Design the fixed body that carries a transformer's handwheel shaft through the tank wall and holds the wheel at its settings.

Origin: shaft axis, on the body's inner face; y is up. The wall's pad has M10 threads at x = ±66, y = +60 and -100. A steel frame, 120 x 150 mm outside and centred at y = -20, sets the seal's gap; rubber lies outside it. A pointer stands at x = -82.

The shaft is 19.94 mm, with O-rings 20 and 45 mm out, and goes in from the tank side. The wheel's back is at 98.3, but its 40 mm hub reaches in to 70.3. At radius 55 its 8 mm pin drops 7.7 mm deep into five settings, 36° apart, the middle one on +x. Round the pin is an 18 mm boss, 2.3 mm off your face; stop it firmly at the end settings. Allow 10 N m, 0.65 bar of oil, and weather. 200 a year.

Bore, settings and stops must agree closely, so I mill them all in one block of 6061 aluminium. At 200 a year a casting tool wouldn't pay, and solid bar has no pores to weep oil. It is painted outside.

The base is 160 x 190 and 25 thick, centred 20 below the axis like the frame. That leaves 20 mm of rubber all round it and clears the pointer by 2. A 136 mm drum rises to 70, just short of the wheel's hub.

The bore is 20 H8, finished to Ra 0.8 for the O-rings. A 30° lead-in on the tank side keeps its edge from cutting them.

Five 8.2 mm holes on radius 55 take the pin. They are 12 deep and blind, so they can't leak. At 10 N m the pin pushes with 10 / 0.055 = 180 N, under 3 MPa on its 8 x 7.7 mm.

Two 8 mm holes at ±85.6° hold stop pins. The boss, 18 across, meets them with the wheel at ±72°.

CAD program (OpenSCAD, mm):

```openscad
// Drive housing.

$fn = 96;
eps = 0.01;

CLEAR_10 = 11;  // clearance hole for M10
TAP_STEP = 36;
TAPS = [-2, -1, 0, 1, 2];
TAP_RANGE = TAP_STEP * TAPS[len(TAPS) - 1];
DRIVE_BASE = [160, 190];
DRIVE_BASE_R = 10;
DRIVE_BASE_T = 25;
DRIVE_DROP = 20;
DRIVE_D = 136;
DRIVE_L = 70;
DRIVE_BOLTS = [for (a = [-1, 1], b = [-1, 1]) [a * 66, b * 80 - DRIVE_DROP]];
SHAFT_D = 20;
INDEX_R = 55;
INDEX_D = 8;
INDEX_IN = 8;
SLEEVE_D = 18;
STOP_PIN_D = 8;
STOP_PIN_IN = 18;
STOP_ANGLE = TAP_RANGE + 2 * asin((SLEEVE_D + STOP_PIN_D) / 4 / INDEX_R);

module base() {
    linear_extrude(DRIVE_BASE_T)
        difference() {
            translate([0, -DRIVE_DROP])
                offset(r = DRIVE_BASE_R)
                    square(DRIVE_BASE - 2 * [DRIVE_BASE_R, DRIVE_BASE_R], center = true);
            for (p = DRIVE_BOLTS)
                translate(p) circle(d = CLEAR_10);
        }
}

// Shaft bore, with a lead-in for the O-rings
module bore() {
    r = SHAFT_D / 2;
    rotate_extrude()
        polygon([
            [0, -eps], [r + 1, -eps], [r + 1, 0], [r, tan(60)],
            [r, DRIVE_L + eps], [0, DRIVE_L + eps]
        ]);
}

// Blind hole on the index circle, down from the top face
module index_hole(angle, d, depth) {
    rotate([0, 0, angle])
        translate([INDEX_R, 0, DRIVE_L - depth])
            cylinder(d = d, h = depth + eps);
}

difference() {
    union() {
        base();
        cylinder(d = DRIVE_D, h = DRIVE_L, $fn = 192);
    }
    bore();
    for (k = TAPS)
        index_hole(k * TAP_STEP, INDEX_D + 0.2, INDEX_IN + 4);
    for (s = [-1, 1])
        index_hole(s * STOP_ANGLE, STOP_PIN_D, STOP_PIN_IN + 1);
}
```
